Two of these plates, 48 mm apart, hold both rear arms of a delivery drone between them. The datum is the point on the centre plane where the arms' axes meet. Each arm runs out 30 degrees aft of square, in clamps 97 and 123 mm along it, with M5 bolts 26 mm either side of the axis and a 4 mm locating pin on it. Its rotors lift up to 132 N at 716 mm. M4 screws tie the plate to the side frames 30 and 50 mm forward, 147 mm either side; the frames' inner faces are 153 mm out. A tail boom's M5 bolts sit on the centre line, 58 and 118 mm aft. On the upper plate a circuit board stands on M3 spacers, 23 mm forward and 62 mm out, and 73 mm aft and 30 mm out. Twelve arm leads of up to 3.6 mm pass down through it near the front, where a rubber edge trim, 1.5 mm thick inside the opening, keeps them off the cut edge. We use 120 a year, outdoors.

Upper and lower plate have the same clamps, frames and boom to hold, so one pattern serves both. All features are holes in a flat sheet: 3 mm 7075-T6, laser cut and anodised.

The arms' load in the plate is small. A pod's 132 N, 606 mm from the middle of its clamps, makes 80 N m. Across plates whose middles are 51 mm apart that is 1.6 kN of pull in one and push in the other. On the centre line 107 mm of metal remains, so the part that acts straight across gives about 4 MPa. That leaves room for large openings: a 54 x 70 mm window and two 56 x 50 mm pockets save weight, and a 30 x 108 mm slot near the front edge takes the arm leads.

Bolt holes have normal clearance. The pin holes are only 0.2 mm over size, since the pins place the arms. The outline tapers aft to the boom. The gap between the frames is 306 mm, and laser cutting can leave the plate 0.1 to 0.2 mm over size, so one drawn to the full gap would jam. Each of these two edges therefore stands 0.2 mm back from its frame. That makes the plate 305.6 mm wide there, and even 0.2 mm over size it slides in with 0.2 mm to spare.

The part in build123d (millimetres):

```python
"""Hub plate. x points forward, and the brief's datum lies at x = -170, y = 0. The sheet is drawn on z = 0, not at its height in the drone."""

from build123d import *

SIDES = (1, -1)
CLEAR = {2: 2.4, 3: 3.4, 4: 4.5, 5: 5.5}  # clearance holes, ISO 273
PLATE = 3
BAY_SLOPE = 33
FRONT_U = 666
FRONT_W = 199
HUB_X, HUB_Z, SWEEP = -170, 270, 30  # where the rear arms' axes meet
REAR_CLAMP = 110
ROOT_CLAMPS = 26
CLAMP_BOLTS = 52
DOWEL = 4
FRAME_Y = 153
CLEAT = 12
CLEAT_NARROW = 20
HUB_CLEAT_X = -130
FRAME_GAP = 0.2  # at each side frame, so that the plate slides in
HUB_OUTLINE = ((-98, FRAME_Y - FRAME_GAP), (-166, FRAME_Y - FRAME_GAP), (-210, 134), (-268, 100), (-300, 42))
HUB_SLOT, HUB_WINDOW, HUB_POCKET = (-123, 30, 108), (-185, 54, 70), (-140, 100, 56, 50)
PDB_X = -195
PDB_HOLES = ((48, 62), (-48, 30))
BOOM_BOLTS = (-288, -228)
BAY = Rot(0, -BAY_SLOPE, 0)
CUT = Mode.SUBTRACT


def point(frame, x=0, y=0, z=0):
    return (frame * Pos(x, y, z)).position


def grid(dx, dy):
    return [(i * dx / 2, j * dy / 2) for i in SIDES for j in SIDES]


def rounded(corners, r):
    """A polygon with all corners rounded."""
    turn = sum(p[0] * q[1] - p[1] * q[0] for p, q in zip(corners, [*corners[1:], corners[0]]))
    with BuildSketch() as shape:
        Polygon(*(corners if turn > 0 else corners[::-1]), align=None)
        if r:
            fillet(shape.vertices(), r)
    return shape.sketch


def arm_root(end, side):
    """Where an arm's axis starts, with x outward."""
    if end == "rear":
        return Pos(HUB_X, 0, HUB_Z) * Rot(0, 0, side * (90 + SWEEP))
    return Pos(point(BAY, FRONT_U, 0, FRONT_W)) * Rot(0, 0, side * 90)


with BuildPart() as part:
    with BuildSketch():
        add(rounded([*HUB_OUTLINE, *((x, -y) for x, y in reversed(HUB_OUTLINE))], 5))
        for x, long, wide in (HUB_SLOT, HUB_WINDOW):
            with Locations((x, 0)):
                RectangleRounded(long, wide, 10, mode=CUT)
        with Locations([(HUB_POCKET[0], s * HUB_POCKET[1]) for s in SIDES]):
            RectangleRounded(*HUB_POCKET[2:], 14, mode=CUT)
        with Locations([tuple(point(arm_root("rear", s), REAR_CLAMP + x, y))[:2] for s in SIDES for x, y in grid(ROOT_CLAMPS, CLAMP_BOLTS)]):
            Circle(CLEAR[5] / 2, mode=CUT)
        with Locations([tuple(point(arm_root("rear", s), REAR_CLAMP + k * ROOT_CLAMPS / 2))[:2] for s in SIDES for k in SIDES]):
            Circle(DOWEL / 2 + 0.1, mode=CUT)
        with Locations([(x, 0) for x in BOOM_BOLTS]):
            Circle(CLEAR[5] / 2, mode=CUT)
        with Locations([(HUB_CLEAT_X + x, y) for x, y in grid(CLEAT_NARROW, 2 * FRAME_Y - CLEAT)]):
            Circle(CLEAR[4] / 2, mode=CUT)
        with Locations([(PDB_X + x, s * y) for x, y in PDB_HOLES for s in SIDES]):
            Circle(CLEAR[3] / 2, mode=CUT)
    extrude(amount=PLATE)

result = part.part
```
